The thumb frees a folding saw's lock through this cover on a steel lever, pressing with up to 30 N in use and 100 N by mistake. From the lever's pin as datum, x rearward and y up, the lever is 2.5 mm thick, its rear arm reaches x = 24.8 between y = 0.5 and 10.6 with a 3.1 mm hole at (19.8, 5), and its claw, 13 to 16 mm ahead of the pin and below y = 3, must stay bare; a spring of 7 mm outside and 5.2 mm inside diameter pushes up at (14.5, -1). The lever rocks 15 degrees in a head pocket about 9.8 mm wide until the cover's tail meets a ledge below (25, -1), and under its front part lie the edges of a steel channel, rising from y = 3 at x = -19 to y = 3.8 above the pin, then curving down behind it at 3.8 mm from its centre. Gloves, rain and sap are normal, and 100,000 are needed a year.

I mould the pad in PA6-GF30 straight over the steel lever. The plastic runs through the 3.1 mm hole and keys itself. At 9 mm wide it covers the steel by 3.25 mm a side and keeps about 0.4 mm to the pocket's walls.

Its top rises toward the rear to a crest near y = 12, which draws the thumb away from the pin, where the force is lower. The price is travel: at 27 mm from the pin, 15 degrees are 7 mm.

The underside stays at y = 4.3 over the channel's edges and drops to y = -1 behind them. There a peg, 5.1 mm across at its root and 2.5 mm high, centres the spring. The flat tail lands on the ledge over about 1.5 x 7.6 mm, so a 100 N press gives roughly 10 MPa. The claw is left bare, and the outer edges are rounded by 0.7 mm.

The part in OpenSCAD (millimetres):

```openscad
// Thumb pad.

$fn = 96;

PIN_HOLE = 3.1;
PAD = [[-18, 4.3, 0.8], [-18, 7.2, 1], [-3.5, 7.2, 40], [11.5, 8.8, 40], [24.8, 12.4, 1.5], [26.6, 5.8, 5], [26, -1, 1], [7, -1, 1.5], [3.2, 4.3, 2]];
PAD_W = 9;
PAD_TAPER = 1;
PAD_FILLET = 0.7;
PAWL = [[-15.9, 6.1, 1.3], [10, 6.1, 20], [23.8, 10.6, 2], [24.8, 0.5, 2], [7.5, 0.5, 2], [3.5, -5, 3.5], [-3.5, -5, 3.5]];
PAWL_T = 2.5;
PAWL_KEY = [19.8, 5];
CLAW_R = [13.3, 16.2];
CLAW_TAPER = 5;  // the flanks wind about the pin and close toward the tip by a self-locking angle
CLAW_RISE = 12;  // degrees that they reach up
SPRING_AT = [14.5, -1];
PEG_D = 5.1;
PEG_H = 2.5;

function polar(r, angle) = r * [cos(angle), sin(angle)];

function heading(a, b) = atan2(b.y - a.y, b.x - a.x);

// An outline from clockwise rows of x, y and corner radius, moved inward by inset.
function rounded(rows, inset = 0) = [
    for (i = [0 : len(rows) - 1])
        let (
            n = len(rows),
            p = [rows[i].x, rows[i].y],
            r = rows[i][2],
            start = heading(rows[(i + n - 1) % n], p),
            turn = (heading(p, rows[(i + 1) % n]) - start + 540) % 360 - 180,
            bend = sign(turn) * r,
            centre = p - polar(r * tan(abs(turn) / 2), start) + polar(bend, start + 90),
            steps = r > 0 ? max(8, ceil(abs(turn) * $fn / 360)) : 0
        )
        for (k = [0 : steps])
            centre - polar(bend + inset, start + 90 + turn * k / max(steps, 1))
];

// The pawl's body, from the top of the claw's flanks.
module make_pawl() {
    spread = CLAW_RISE * PI / 180 * tan(CLAW_TAPER);
    inner = polar(CLAW_R[0] * (1 - spread), 180 - CLAW_RISE);
    outer = polar(CLAW_R[1] * (1 + spread), 180 - CLAW_RISE);
    linear_extrude(height = PAWL_T, center = true)
        difference() {
            polygon(rounded(concat([[inner.x, inner.y, 0], [outer.x, outer.y, 0]], PAWL)));
            translate(PAWL_KEY) circle(d = PIN_HOLE);
        }
}

// Widest at mid-width, with drafted walls and a fillet around both side faces.
module pad() {
    fillet_z = PAD_W / 2 - PAD_FILLET;
    fillet_inset = (PAD_FILLET + fillet_z * sin(PAD_TAPER)) / cos(PAD_TAPER);
    steps = 12;

    // inset and height of each ring in the upper half
    upper = [
        for (k = [0 : steps])
            [fillet_inset, fillet_z] + polar(PAD_FILLET, 180 - PAD_TAPER - (90 - PAD_TAPER) * k / steps)
    ];
    levels = concat(
        [for (k = [steps : -1 : 0]) [upper[k].x, -upper[k].y]],
        [[0, 0]],
        upper
    );

    n = len(rounded(PAD));
    top = (len(levels) - 1) * n;
    polyhedron(
        points = [for (l = levels) for (p = rounded(PAD, l[0])) [p.x, p.y, l[1]]],
        faces = concat(
            [[for (i = [n - 1 : -1 : 0]) i]],
            [
                for (k = [0 : len(levels) - 2], i = [0 : n - 1])
                    let (a = k * n + i, b = k * n + (i + 1) % n)
                    each [[a, b, b + n], [a, b + n, a + n]]
            ],
            [[for (i = [0 : n - 1]) top + i]]
        ),
        convexity = 4
    );
}

// spring peg
module peg() {
    translate([SPRING_AT.x, SPRING_AT.y + 0.2, 0])
        rotate([90, 0, 0])
            cylinder(r1 = PEG_D / 2, r2 = PEG_D / 2 - 0.3, h = PEG_H + 0.2);
}

difference() {
    union() {
        pad();
        peg();
    }
    make_pawl();
}
```
